In a robot's wrist two drives share one axis: a 12 mm shaft runs inside the shaft to be designed here, each at its own speed. Datum: the outer shaft's rear end, z = 0.

1. It plugs blind into a hollow motor, whose keyed 20 mm bore reaches from the end to z = 45. Behind that bore the motor holds the inner shaft in a needle bearing and a seal of its own.
2. It passes through a reducer with a 26 mm bore.
3. A ball bearing, 20 mm bore, holds it from z = 191 to 203, between two clip-on rings that need no groove.
4. It drives a keyed mitre gear, 20 mm bore, from z = 257 to 278. The gears' axes cross at z = 295.
5. Its front end carries a needle bearing for the inner shaft, 16 mm outside and 10 long, and a 3 mm seal. Oil must not run into the motor.

Torque 16 N m at most, 4,640 rpm. Needed: 300 a year.

The outside is fixed at 20 mm by motor, bearing and gear, and the inside by a 12 mm shaft that mustn't touch. A 13 mm bore leaves 0.5 mm all round. I start from ground 42CrMo4 tube, so only the ends need turning. Plain torsion is 12 MPa (16 N m on 20/13 mm). Bending is the greater load: on a mean diameter of 42 mm the gear's teeth push sideways with about 800 N, 77 mm in front of the bearing's middle. That makes about 95 MPa at the bearing, where quenched and tempered 42CrMo4 bears some 200 as it turns under a pressed-on ring.

The keyseats are the thin places. Low keys need only 2.5 mm of depth, which leaves 1 mm over the bore; a standard 3.5 mm seat would reach it. Both seats are 6 mm wide and 16 long, centred at z = 20 and 267.

The rear end has a lead-in cone and then a pilot 0.05 mm under size up to z = 16. The shaft enters on it and is turned until the key finds its slot.

In front the shaft runs 13.5 mm past the gear, to z = 291.5. That nose is bored to 15.98 mm for needle bearing and seal, beyond the keyseat, and keeps a 2 mm wall.

The part in build123d (millimetres):

```python
"""Hollow shaft."""

from collections import namedtuple
from build123d import *

ARM_LENGTH = 1400
K5 = 0.01
KEYS = {12: (4, 4, 2.5), 20: (6, 4, 2.5), 32: (10, 8, 5), 40: (12, 8, 5), 140: (20, 8, 5)}  # by shaft: width, height, depth in the shaft; DIN 6885 (low form on 20), but for 140
KEY_LENGTH = 16
NEEDLE_SEAT = 15.98
NEEDLE_WIDTH = 10
Motor = namedtuple("Motor", "name square length flange pilot pcd screw shaft shaft_length torque peak amps kg")
HOLLOW_MOTOR = Motor("Hollow", 116, 150, 14, 60, 84, 6, 20, 45, 6, 18, 5, 6)
MITRE_FRONT = 17
MITRE_BACK = 38
COUPLING_GRIP = 28
FLAT_DEPTH = 1.5
PILOT_PLAY = 0.05
PILOT_LENGTH = 16
CARRIER_FROM = 815
A6_APEX = -335
CUT = Mode.SUBTRACT


def sketch(points, radius=0):
    """A polygon with rounded corners."""
    with BuildSketch() as outline:
        with BuildLine():
            Polyline(*points, close=True)
        make_face()
        if radius:
            fillet(outline.vertices(), radius)
    return outline.sketch


def prism(face, at, length, mode=Mode.ADD):
    extrude(at * face, amount=length, dir=at.z_dir, mode=mode)


def spun(profile):
    """The solid of a profile of (radius, z) about z."""
    with BuildPart() as solid:
        revolve(Plane.XZ * sketch(profile), Axis.Z)
    return solid.part


def turned(profile, at=Plane.XY, mode=Mode.ADD, points=((0, 0),)):
    solid = spun(profile)
    add([at.location * Pos(u, v) * solid for u, v in points], mode=mode)


def block(xs, ys, zs, mode=Mode.ADD, radius=0):
    prism(sketch([(xs[0], ys[0]), (xs[1], ys[0]), (xs[1], ys[1]), (xs[0], ys[1])], radius), Plane.XY.offset(zs[0]), zs[1] - zs[0], mode)


def key_plane(shaft, z):
    return Plane((shaft / 2 - KEYS[shaft][2], 0, z), x_dir=(0, 0, 1), z_dir=(1, 0, 0))


def key(shaft, z, mode, length=KEY_LENGTH):
    """A parallel key on the +x side of a shaft along z, or its seat."""
    with BuildSketch() as slot:
        SlotOverall(length, KEYS[shaft][0])
    prism(slot.sketch, key_plane(shaft, z), KEYS[shaft][1], mode)


HOLLOW_SHAFT_FROM = CARRIER_FROM - HOLLOW_MOTOR.shaft_length
MITRE_KEY, SHAFT_NOSE = MITRE_BACK - 10, NEEDLE_WIDTH + 3.5  # the hollow shaft's nose holds the inner shaft's needle bearing and seal
HOLLOW_SHAFT = ARM_LENGTH + A6_APEX - MITRE_FRONT + SHAFT_NOSE - HOLLOW_SHAFT_FROM
HOLLOW_SHAFT_KEYS = (20, ARM_LENGTH + A6_APEX - MITRE_KEY - HOLLOW_SHAFT_FROM)


def shaft_profile(d, length, bore=0, plugs_in=True):
    """Ground bar or tube with a lead-in cone at z = 0; an end that plugs in out of sight has a free pilot, on which it is turned until its key or flat finds its place."""
    r = (d + K5) / 2
    tail = [((d - PILOT_PLAY) / 2, 3), ((d - PILOT_PLAY) / 2, PILOT_LENGTH), (r, PILOT_LENGTH + 1)] if plugs_in else [(r, 3)]
    mouth = [(NEEDLE_SEAT / 2, length), (NEEDLE_SEAT / 2, length - SHAFT_NOSE), (bore / 2, length - SHAFT_NOSE)] if bore else [(0, length)]
    return [(bore / 2, 0), (d / 2 - 1.5, 0), *tail, (r, length - 1), (d / 2 - 0.5, length), *mouth]


HOLLOW_PROFILE = shaft_profile(20, HOLLOW_SHAFT, 13)
d = 20
profile = HOLLOW_PROFILE
keys = HOLLOW_SHAFT_KEYS
flat = False

with BuildPart() as part:
    turned(profile)
    for z in keys:
        key(d, z, CUT)
    if flat:
        block((d / 2 - FLAT_DEPTH, d), (-d, d), (0, COUPLING_GRIP + 2), CUT)

result = part.part
```
